148,000 of these are needed a year: each one hinges two links of a robot's metal track. Distances run across the track from its inner edge.

- Cast holes of 1.75 mm diameter, in line, through 41.2 mm of interleaved eyes
- The first link's eyes lie at 0–4.4, 10–14.4, 20–24.4, 30–34.4 and 39.4–41.2 mm; the second link's eyes fill the gaps and must turn freely
- The pin must not turn in the first link or work its way out
- Pull in the track up to 60 N
- It goes in from the inner edge by hand press, through eyes that may be slightly out of line, and can be driven back out
- It must not stand out beyond the outer edge
- Dry, dusty, no lubrication

At 148,000 a year a pin has to come from wire in a few blows, so it is cold headed in C10C, then knurled and zinc plated.

Strength is no issue: even if one cross-section took the whole 60 N, a 1.6 mm pin would see 60 / 2.0 = 30 MPa of shear. The diameter follows from the hole, with 0.15 mm of play for turning.

The grip is a knurl 1.84 mm across on the first 3 mm under the head. It bites by 0.09 mm and stays within the first eye, which is 4.4 mm wide, so the second link never touches it. The head, 2.6 mm across and 0.6 mm thick, sets the depth.

The far end is coned to 1 mm over its last 0.6 mm, to find its way through eyes that are out of line. At 40.6 mm the shank stops 0.6 mm short of the outer edge, where a punch can drive it back.

The model, in build123d:

```python
"""Track pin. Its knurl, under the head, grips the innermost knuckle."""

from build123d import *

PIN_D, PIN_L, PIN_HEAD, PIN_KNURL, PIN_POINT = 1.6, 40.6, (2.6, 0.6), (1.84, 3), (1, 0.6)
PIN_PROFILE = [(0, -PIN_HEAD[1]), (PIN_HEAD[0] / 2 - 0.2, -PIN_HEAD[1]), (PIN_HEAD[0] / 2, 0.2 - PIN_HEAD[1]), (PIN_HEAD[0] / 2, 0), (PIN_KNURL[0] / 2, 0),
               (PIN_KNURL[0] / 2, PIN_KNURL[1]), (PIN_D / 2, PIN_KNURL[1] + 0.4), (PIN_D / 2, PIN_L - PIN_POINT[1]), (PIN_POINT[0] / 2, PIN_L), (0, PIN_L)]
profile = PIN_PROFILE

with BuildPart() as piece:
    with BuildSketch(Plane.XZ):
        Polygon(*profile, align=None)
    revolve(axis=Axis.Z)

result = piece.part
```
